- Purpose: holds the upper edge of a front mudguard and the side of a plastic hood to the frame.
- Datum: the end of a 25 mm steel cross tube, which butts against the part's inner face, 1.5 degrees off square.
- Three 6.3 mm tapping screws come through both panels. From the tube's centre they are 10 back and 31.5 up, 85 back and 51.5 up, and 165 back and 71.5 up.
- The hood's 3 mm skin lies flat on the outer face.
- Load: under 50 N of panel weight on rough ground. Nobody stands on it.
- Mud, rain and stones from the wheel.
- Two per vehicle, one each side: 4,000 a year.

All three screws and the tube lie on one flat face, so a flat plate is enough. I choose 2 mm S235, laser cut, welded to the tube and powder coated with the frame. The flat blank can be turned over, so one cut part serves both sides.

The outline follows the row of screws and widens round the tube. There at least 6 mm of plate stands outside the tube for the weld. The screw holes are 5 mm pilots for the 6.3 mm threads, with their centres at least 10 mm from any edge.

Strength is no issue: 50 N at the farthest screw makes 8 N·m, and the plate is about 65 mm deep near the tube, so it sees about 6 MPa. Corners are rounded at 6 mm.

The part in FreeCAD (millimetres):

```python
"""Fender plate. x runs forward and z up; the centre of the cross tube is at x = 1900, z = 988.5."""

import FreeCAD as App
import Part
from FreeCAD import Vector

PILOT = 5
HOOD_SPOTS = [(1735, 1060), (1815, 1040), (1890, 1020)]

thick = 2
corners = [(1720, 1045), (1880, 970), (1920, 970), (1920, 995), (1900, 1030), (1720, 1074)]
r = 6

holes = [
    Part.makeCylinder(PILOT / 2, 2 * thick, Vector(x, -thick, z), Vector(0, 1, 0))
    for x, z in HOOD_SPOTS
]

outline = Part.makePolygon([Vector(x, -thick / 2, z) for x, z in corners + corners[:1]])
plate = Part.Face(outline).extrude(Vector(0, thick, 0))
corner_edges = [e for e in plate.Edges if e.BoundBox.YLength > thick / 2]

result = plate.makeFillet(r, corner_edges).cut(holes)
Part.show(result)
```
